The negative terminal of a car battery module carries 200 A, and 800 A for 10 seconds, between the end cells and a link bolted on outside; 500,000 a year. In mm out from the plastic frame behind it, left of the centre line seen from outside, and up from the module's underside: a bundle of leads 45 high stands at 95.6, centred 38 up, and folds 10 toward the middle over the terminal; the frame's 3.8 mm pegs are at 81.9, 12 and 64 up; a barrier beside the next bar reaches 71.1 across and 71 up; and a circuit board ends at 57, its 4 mm sensing tab landing between 59 and 64, 77.5 up. A vertical M6 bolt, 24.5 out at 74, clamps the link 89 up with 9 N m into a captive nut below, in an insulating bed 30.4 wide that ends 32.7 out.

The leads arrive 95.6 mm from the centre line but the bolt stands at 74 mm, so the upright leg has to step sideways before it bends out into the pad. Its inner edge moves 13.6 mm toward the middle at 74 mm up, 3 mm above the next bar's barrier.

That step is the narrowest place: about 16.5 x 4 = 66 mm², or 3.0 A/mm² at 200 A. At 800 A, 12.1² x 0.0175 / 3.45 gives about 0.75 K/s.

I stamp it from 4 mm ETP copper, with one right-angle bend of 4 mm inside radius, one thickness, to spare the outer surface from cracking. Below the bend, 7 mm stays flat for the sensing tab.

The pad is 30 mm wide, which fits the bed and clears the board's edge by 2 mm. Its 7.5 mm hole gives the M6 bolt some sideways play. Link, pad and nut clamp metal to metal, with no plastic between them to creep. Only the pad is nickel-plated.

CAD program (OpenSCAD, mm):

```openscad
// Minus terminal. x = 0 lies 13 mm out from the frame, whose face is at x = -13;
// y is negative to the left of the centre line, and z is up from the module's underside.

$fn = 96;

SERIES = 8;
PARALLEL = 3;
CELL_T = 8.6;
TAPE_T = 0.1;
CELL_PITCH = CELL_T + TAPE_T;
LEAD_Z = 38;
FOAM_GAP = 1.3;
GROUP = PARALLEL * CELL_PITCH - TAPE_T + FOAM_GAP;
BAR_T = 4;
BAR_H = 64;
BAR_R = 2;
BAR_FACE = -9;
BAR_GAP = 1;  // from the middle of a bundle of leads to the bar's edge
LEG_W = 22;
SHOULDER = 74;
BAR_BACK = BAR_FACE - BAR_T;
BAR_FOOT = LEAD_Z - BAR_H / 2;
BAR_TOP = LEAD_Z + BAR_H / 2;
BAR_PEGS = [-26, 26];  // above and below the leads, from their middle
LEG_Y = 3 * GROUP;
// terminal pads, for a link and an M6 bolt
PAD_X = 11.5;
PAD_Y = 74;
PAD_Z = 89;
PAD_W = 30;
PAD_END = 19.5;
PAD_HOLE = 7.5;
PEG_HOLE = 4;

side = -1;
eps = 0.01;

// Points (x, z) on the bend, from the upright leg to the pad.
function bend_arc(r) = [
    for (i = [0 : $fn / 4])
        let (a = 180 - i * 360 / $fn)
            [BAR_FACE + BAR_T + r * cos(a), PAD_Z - 2 * BAR_T + r * sin(a)]
];

function reversed(points) = [for (i = [len(points) - 1 : -1 : 0]) points[i]];

// The bar's thickness (x, z): up the leg, round the bend and out along the pad.
module strip() {
    polygon(concat(
        [[BAR_BACK, BAR_FOOT - eps]],
        bend_arc(2 * BAR_T),
        [[PAD_END, PAD_Z], [PAD_END, PAD_Z - BAR_T]],
        reversed(bend_arc(BAR_T)),
        [[BAR_FACE, BAR_FOOT - eps]]
    ));
}

// Outline (y, z) of a terminal, running on above the pad so that its top corners stay clear.
module terminal_leg(side) {
    inner = PAD_Y - PAD_W / 2;
    outer = PAD_Y + PAD_W / 2;
    edge = (SERIES - 1) / 2 * GROUP - BAR_GAP;
    top = PAD_Z + 2 * BAR_R;
    corners = [
        [inner, top], [inner, SHOULDER], [edge - LEG_W, SHOULDER], [edge - LEG_W, BAR_FOOT],
        [edge, BAR_FOOT], [edge, BAR_TOP], [outer, SHOULDER], [outer, top]
    ];
    offset(r = BAR_R) offset(delta = -BAR_R)
        offset(r = -BAR_R) offset(delta = BAR_R)
            polygon([for (c = corners) [side * c[0], c[1]]]);
}

// What a rounded corner leaves of a square one, towards +x and +y.
module corner_waste(r) {
    difference() {
        square(r + eps);
        circle(r);
    }
}

difference() {
    intersection() {
        translate([0, side * PAD_Y, 0])
            rotate([90, 0, 0])
                linear_extrude(2 * PAD_W, center = true)
                    strip();
        translate([BAR_BACK - eps, 0, 0])
            rotate([90, 0, 90])
                linear_extrude(PAD_END - BAR_BACK + 2 * eps)
                    terminal_leg(side);
    }

    // rounded corners at the end of the pad
    translate([PAD_END - BAR_R, side * PAD_Y, PAD_Z - BAR_T - eps])
        linear_extrude(BAR_T + 2 * eps)
            for (m = [0, 1])
                mirror([0, m])
                    translate([0, PAD_W / 2 - BAR_R])
                        corner_waste(BAR_R);

    // bolt hole
    translate([PAD_X, side * PAD_Y, PAD_Z - BAR_T - eps])
        cylinder(d = PAD_HOLE, h = BAR_T + 2 * eps);

    // peg holes
    for (z = BAR_PEGS)
        translate([BAR_BACK - eps, side * LEG_Y, LEAD_Z + z])
            rotate([0, 90, 0])
                cylinder(d = PEG_HOLE, h = BAR_T + 2 * eps);
}
```
